On the painted iron front of a swinging cradle, a drain plug and a sight glass serve the gear oil, and this label beside them tells the operator so. Its flat place is 47 mm wide, between a cover and the sight glass, and 31 mm high, between the plug and the casting's lower edge. Coolant and chips wash over it two shifts a day, it carries no load, and 30 are wanted a year.

A label with no load needs only a face to read and a back to stick. This one is a strip of 32 x 9 mm, laser-cut from 0.5 mm aluminium 5052-H32 and anodised, since bare steel would rust under the coolant. A blank strip would tell the operator nothing, so its face carries the words GEAR OIL in letters 4 mm high, laser-marked into the anodised layer, where coolant can't wash them off. In plain sans-serif capitals they run to about 26 mm, which leaves some 3 mm free at each end. The marking changes no shape, so the program draws the strip alone and gives the words in a note.

It is bonded to the paint, so it has no holes and the casting needs no threads for it. At 32 x 9 x 0.5 mm it weighs about 0.4 g, which 288 mm² of adhesive holds easily as the cradle swings. The thin strip stands only 0.5 mm proud, and its corners are rounded by 1 mm, which leaves no sharp point for chips or a rag to catch.

The part in OpenSCAD (millimetres):

```openscad
// Oil tag.
// Laser-mark the top face after anodising: GEAR OIL, plain sans-serif capitals 4 mm high, centred, along the strip.

$fn = 96;

OIL_TAG_SIZE = [32, 9, 0.5];
CORNER_RADIUS = 1;

module centred(length, width, r) {
    offset(r = r)
        square([length - 2 * r, width - 2 * r], center = true);
}

linear_extrude(height = OIL_TAG_SIZE[2])
    centred(OIL_TAG_SIZE[0], OIL_TAG_SIZE[1], CORNER_RADIUS);
```
